- Job: a vacuum-tight, conducting wall between a ceramic ring and a copper end plate.
- Datum: the ceramic's end face, z = 0, with z rising toward the plate.
- Ceramic: alumina, 86.5 mm outside, 77 inside, edges chamfered 0.25. The joint is made at about 810 °C and must survive cooling.
- End plate: a 67 mm ring that runs from z = 13 to 29. At z = 13 it steps out to a 70 mm ledge, 3 mm thick, on the side toward the ceramic.
- A terminal strap of 70 mm outside diameter lies on the plate at z = 29.
- Inside, an electrode of 67 mm diameter at up to 15 kV reaches to z = 8. Keep 2.5 mm from it.
- Load: 1 bar from outside, which also pushes the plate inward with about 360 N.
- Largest diameter allowed: 100 mm. Quantity: 2,000 a year.

Cooling is the hard part. Copper shrinks about 0.7 mm more than alumina over 86 mm from 810 °C, so the wall must yield before the ceramic cracks. Soft oxygen-free copper sheet of 1.2 mm does that. Under 1 bar its hoop stress is only 0.1 × 37 / 1.2 = 3 MPa.

Deep drawing suits a thin round shell at 2,000 a year and wastes far less copper than turning from solid. It asks for round bends: the foot runs into the wall through a flare, and the rim bends at 2.2 mm outside radius.

The foot is 86 mm across and is turned flat to 1 mm thickness. It gives a sealing land about 4 mm wide on the ceramic.

At the other end the rim turns inward and back for 4.5 mm, ending on the plate's ledge. Its bore is turned to 67.04 mm and surrounds the ring closely over about 3.3 mm for brazing. The 75.5 mm wall leaves 3 mm to the electrode.

The model, in build123d:

```python
"""Lower housing."""

from build123d import *

RING_D = 67
RING_PROUD = 11.5
BRAZE_PLAY = 0.04  # on the diameter of brazed seats
CERAMIC_Z = 29
HOUSING_D, RIM_R = 75.5, 2.2
FOOT_D, FOOT_T, FOOT_R, FOOT_EDGE_R = 86, 1, 1.2, 0.5
SKIM = 0.2  # turned off foot and fold, so that they seal
SHEET = FOOT_T + SKIM
FLARE_D, FLARE_H, FLARE_R = 77.8, 7, 15
FOLD_H = 4.5  # the rim turns back down round the ring
FOLD_R, FOLD_BORE = RING_D / 2 - SKIM, RING_D + BRAZE_PLAY
LOWER_H = CERAMIC_Z - RING_PROUD


def rims(part, *places):
    """The round edges at each (diameter, z)."""
    return [e for e in part.edges().filter_by(GeomType.CIRCLE) for d, z in places
            if abs(e.radius - d / 2) < 1e-4 and abs(e.arc_center.Z - z) < 1e-4]


def drawn_shell(height, *fold):
    """Flat foot, flare, wall, and a rim that turns inward and runs on through the points of the fold."""
    with BuildPart(mode=Mode.PRIVATE) as shell:
        with BuildSketch(Plane.XZ):
            with BuildLine():
                FilletPolyline((FOOT_D / 2, FOOT_T), (FLARE_D / 2, FOOT_T), (HOUSING_D / 2, FLARE_H),
                               (HOUSING_D / 2, height), (FOLD_R, height), *fold,
                               radius=[FOOT_R, FLARE_R, RIM_R] + [RIM_R] * len(fold))
                offset(amount=SHEET, side=Side.LEFT)
            make_face()
        revolve(axis=Axis.Z)
    return shell.part


height = LOWER_H

with BuildPart() as shell:
    add(drawn_shell(height, (FOLD_R, height - FOLD_H)))
    split(bisect_by=Plane.XY)
    Hole(FOLD_BORE / 2)
    fillet(rims(shell, (FOOT_D, FOOT_T)), FOOT_EDGE_R)

result = shell.part
```
